Three leads enter a sealed motor controller through a plastic spout in its floor. Please design what closes the spout round them.

Datum: the spout's axis, at its upper rim, inside the controller.
- The bore is 20.6 mm across at the rim and narrows downward by 1° a side over 13.5 mm.
- Two power leads, 5.5 mm outside, pass at x +3, y ±4.5.
- One signal lead, 4 mm outside, passes at x −7, y 0.
- All run parallel to the axis. The circuit board is 13.4 mm above the rim.

The leads don't move in use, but the arm vibrates. Water and traces of pesticide can reach the underside through the arm, and the controller must stay dry to IP67. We build 16,000 controllers a year.

One plug of EPDM seals the bore and all three leads. EPDM stands water and weather, and it is pressed in a shut mould with the holes formed in place.

The seal comes from squeeze. The plug is 21.4 mm across at the rim, 0.8 mm more than the bore, and has the same 1° taper, so it is squeezed evenly over its depth. Its holes are the size of the leads, 5.5 and 4 mm. Pressing the plug home closes them onto the leads, and they needn't be threaded through undersized holes.

It is 5 mm deep and ends flush with the rim, which leaves the space under the board free. Between the two power leads 3.5 mm of rubber remains, and at least 1.6 mm between the signal lead and the edge.

Whether it holds to IP67 is to be tested by immersion.

The model, in CadQuery:

```python
"""Spout grommet. The brief's datum, on the spout's axis at its upper rim, lies at x -20, y 0, z 32 here."""

import math
import cadquery as cq

SIDES = (1, -1)
DRAFT = 1
LEAD_HOLE_X, LEAD_HOLE_D = -148, 24
ESC_X = -128
LID_Z = 30
ESC_POWER_X = -17
ESC_POWER_Y = 4.5
ESC_SIGNAL_X = -27
POWER_LEAD = 5.5
BUS_LEAD = 4


def slope(degrees):
    return math.tan(math.radians(degrees))


def post(spot, d, z0, z1, draft):
    """A round boss on the spot, d across at z0 and narrowing to z1."""
    height = abs(z1 - z0)
    return cq.Workplane(
        obj=cq.Solid.makeCone(
            d / 2,
            d / 2 - height * slope(draft),
            height,
            pnt=cq.Vector(*spot, z0),
            dir=cq.Vector(0, 0, z1 - z0),
        )
    )


LID_SPOUT = (LEAD_HOLE_X - ESC_X, 0)

result = (
    post(LID_SPOUT, LEAD_HOLE_D - 2.6, LID_Z + 2, LID_Z - 3, DRAFT)
    .copyWorkplane(cq.Workplane("XY", origin=(0, 0, LID_Z + 2)))
    .pushPoints([(ESC_POWER_X, s * ESC_POWER_Y) for s in SIDES])
    .hole(POWER_LEAD)
    .pushPoints([(ESC_SIGNAL_X, 0)])
    .hole(BUS_LEAD)
)
```
